This block carries an upright column along a robot arm. Datum: x and y from the column's middle, z from the arm's underside.

On its left it meets a rail runner at x -12.2, with M3 threads 15 apart in z and 16 in y about (y 17, z 16). A 4 mm square rod runs along y at z 20.5. A pulley on it turns in two bearings, 12 outside and 3.5 wide, either side of a 5 mm belt space at y 9; that belt rises into the column. Another belt passes below z 13, its two runs within x -6.75 and 6.75, and its clamp, which reaches x 9, fits on at the rear. The column's foot stands at z 41 and must be set exactly. A guide foot hangs at x 14.5 and is adjusted along y.

Room: channel floor at z 3, right wall at x 22, lid at z 29 with a slot 14 wide. Load: 15 N up at x 36, y -1. 100 a year.

Everything here has to stay in line with one rail, so it is a single block milled from 6061 and anodised, 36 long, with 0.6 mm to floor and lid.

At the runner's face the load makes 15 x 48 = 720 N mm. Across rows 15 apart that is 48 N, or 24 N a screw. The screws clamp a 3 mm wall and are reached through 6 mm holes from the right. The lower heads stand in the belt's tunnel, so they are button heads, 1.65 high, which clear the belt by 0.8 mm; cap heads, 3 high, would foul it.

A 12 mm bore from the rear takes bearing, pulley and bearing in turn, and stops on a shoulder at y 3. A 17 x 5 slot lets the belt up between them. The tunnel for the other belt is open below.

A post 13 wide passes the lid's slot to z 41. One M4 thread holds the column's foot and two 2.5 mm dowels set it. Underneath, a groove 0.8 deep keeps the guide foot square while it is slid along; two M2.5 threads fix it.

CAD program (build123d, mm):

```python
"""Slider. Is screwed by its left face to the runner of the arm's rail."""

from build123d import *

UP = (0, 0, 1)
DOWN = (0, 0, -1)
RIGHT = (1, 0, 0)
BACK = (0, 1, 0)
SIDES = (-1, 1)
PITCH = {2: 0.4, 2.5: 0.45, 3: 0.5, 4: 0.7, 5: 0.8}
CLEAR = {2: 2.4, 2.5: 2.9, 3: 3.4, 4: 4.5}
LEAD_IN = 0.3
TIGHT = 0.02
GUIDE_X = 14.5
ROD_Z = 20.5
Y_RAIL_X = -22.2
Y_RAIL_Z = 16
SLIDER_RIGHT, SLIDER_Y, SLIDER_Z, TUNNEL = 21, (-6.5, 29.5), (3.6, 28.4), (-9.2, 9.5, 13)  # tunnel: left, right, top
Y_RUNNER_Y, KEY_WAY = 17, 6  # the runner's upper front screw is reached through the belt's slot, between the pulley's bearings, and the lower one through the tunnel
PULLEY_BEARING, Z_BELT_Y, BELT_SLOT = (8, 12, 3.5), 9, 5
POST_W, POST_NOSE, POST_TOP, POST_SCREW, POST_DOWELS = 13, -2.5, 41, (0, 1.6), [(s * 4.1, 4) for s in SIDES]
DOWEL_D = 2.5
DOWEL_L = 8
YOKE_SCREWS = [(s * 8.6, 16.5) for s in SIDES]
FOOT_SCREW_Y, FOOT_RISER_W, FOOT_KEY = (-3.5, 2), 6.8, 0.8
RUNNER_Y = (2, 10)
RUNNER_HOLES = (15, 16)


def spot(x, y, z, way):
    """A place on a face that looks along way."""
    return Plane(origin=(x, y, z), z_dir=way).location


def rect(x0, x1, y0, y1, r=0, mode=Mode.ADD):
    with Locations(((x0 + x1) / 2, (y0 + y1) / 2)):
        if r:
            RectangleRounded(abs(x1 - x0), abs(y1 - y0), r, mode=mode)
        else:
            Rectangle(abs(x1 - x0), abs(y1 - y0), mode=mode)


def rounds(points, d, mode=Mode.SUBTRACT):
    with Locations(*points):
        Circle(d / 2, mode=mode)


def block(x0, x1, y0, y1, z0, z1, mode=Mode.ADD):
    with Locations(((x0 + x1) / 2, (y0 + y1) / 2, (z0 + z1) / 2)):
        Box(abs(x1 - x0), abs(y1 - y0), abs(z1 - z0), mode=mode)


def barrel(d, z0, z1, mode=Mode.ADD):
    with Locations((0, 0, (z0 + z1) / 2)):
        Cylinder(d / 2, abs(z1 - z0), mode=mode)


def lathe(*outline, mode=Mode.ADD):
    """Revolves an outline of (diameter, z) about Z, at the current places."""
    section = Face(Wire.make_polygon([(d / 2, 0, z) for d, z in outline]))
    add(Solid.revolve(section, 360, Axis.Z), mode=mode)


def holes(places, d, depth):
    with Locations(*places):
        barrel(d, -depth, 0, Mode.SUBTRACT)


def seats(places, d, depth, lead=LEAD_IN):
    """Holes with a chamfered mouth."""
    with Locations(*places):
        lathe((0, 0), (d + 2 * lead, 0), (d, -lead), (d, -depth), (0, -depth), mode=Mode.SUBTRACT)


def tapped(places, d, depth):
    """Blind threads; the tap drill goes three pitches deeper."""
    core, deep = d - PITCH[d], depth + 3 * PITCH[d]
    with Locations(*places):
        lathe((0, 0), (d, 0), (d, -depth), (core, -depth), (core, -deep), (0, -deep - 0.3 * core), mode=Mode.SUBTRACT)


def across(y):
    """Sketch plane (x, z) at that y; it extrudes to the front."""
    return Plane.XZ.offset(-y)


RUNNER_SCREWS = [(s * RUNNER_HOLES[0] / 2, t * RUNNER_HOLES[1] / 2) for s in SIDES for t in SIDES]
Y_RUNNER_SCREWS = [spot(TUNNEL[0], Y_RUNNER_Y + v, Y_RAIL_Z + u, RIGHT) for u, v in RUNNER_SCREWS]
BEARING_Y = (Z_BELT_Y - BELT_SLOT / 2 - PULLEY_BEARING[2], Z_BELT_Y + BELT_SLOT / 2)

(front, back), (bottom, top), left = SLIDER_Y, SLIDER_Z, Y_RAIL_X + RUNNER_Y[1]
with BuildPart() as slider:
    with BuildSketch(across(back)):
        rect(left, SLIDER_RIGHT, bottom, top)
        rect(*TUNNEL[:2], 0, TUNNEL[2], mode=Mode.SUBTRACT)
    extrude(amount=back - front)
    with BuildSketch(Plane.XY.offset(top)):  # the post that passes the cover's slot
        rounds([(0, POST_NOSE + POST_W / 2)], POST_W, Mode.ADD)
        rect(-POST_W / 2, POST_W / 2, POST_NOSE + POST_W / 2, back)
        rect(-POST_W, POST_W, Z_BELT_Y - BELT_SLOT / 2, back, mode=Mode.SUBTRACT)
    extrude(amount=POST_TOP - top)
    with BuildSketch(), Locations((0, Z_BELT_Y)):
        SlotOverall(17, BELT_SLOT)
    extrude(amount=top, mode=Mode.SUBTRACT)
    holes(Y_RUNNER_SCREWS, CLEAR[3], TUNNEL[0] - left)
    holes([p * Rot(180, 0, 0) for p in Y_RUNNER_SCREWS], KEY_WAY, SLIDER_RIGHT - TUNNEL[0])
    seats([spot(0, back, ROD_Z, BACK)], PULLEY_BEARING[1], back - BEARING_Y[0])
    holes([spot(0, back, ROD_Z, BACK)], 10.5, back - front)
    tapped([spot(*POST_SCREW, POST_TOP, UP)], 4, 10.2)
    holes([spot(x, y, POST_TOP, UP) for x, y in POST_DOWELS], DOWEL_D - TIGHT, DOWEL_L / 2)
    tapped([spot(x, back, z, BACK) for x, z in YOKE_SCREWS], 2.5, 6)
    block(GUIDE_X - FOOT_RISER_W / 2 - 0.02, GUIDE_X + FOOT_RISER_W / 2 + 0.02, front, back, bottom, bottom + FOOT_KEY, Mode.SUBTRACT)  # keys the guide foot
    tapped([spot(GUIDE_X, y, bottom + FOOT_KEY, DOWN) for y in FOOT_SCREW_Y], 2.5, 4.7)

result = slider.part
```
